- Wear strip between a sliding steel ram and the screws that take up its play.
- Datum: the ram's front face, z = 0, at the middle of its guide.
- The ram is 19 mm wide and slides up and down in a channel 19.1 mm wide and 65 mm high.
- A cover, 42 × 66 mm, lies at z 1. A pocket milled in its back, to the strip's outline, has its floor at z 2.7. The pocket's corners can't be sharper than 3.5 mm.
- Two M6 screws, with tips 5 mm across, press on the strip at 11.5 mm above and below the middle.
- Up to 14 kN can come on one screw.
- Greased, with some metal dust.
- 4,000 a year, replaceable.

A screw tip 5 mm across presses with 14,000 / 19.6 = about 710 MPa. That would dent soft steel, and a dented strip loses its setting, so I use hardened spring steel strip.

The stock thickness of 2.28 mm fits the 2.7 mm space. It leaves 0.42 mm for adjustment, and 1.28 mm of the strip sits inside the pocket, so the moving ram can't carry it along.

At 18 mm wide it passes between the channel's walls. Its 54 mm length reaches well past both screws and leaves the cover a rim above and below. Corners of 3.5 mm suit the milled pocket. Laser cutting needs no tool, and tumbling takes off the burr.

The model, in OpenSCAD:

```openscad
// Gib.

$fn = 96;

gib_w = 18;
gib_h = 54;
gib_t = 2.28; // 13 gauge strip
gib_r = 3.5;

module gib() {
    linear_extrude(gib_t)
        offset(r = gib_r)
            square([gib_w - 2 * gib_r, gib_h - 2 * gib_r], center = true);
}

gib();
```
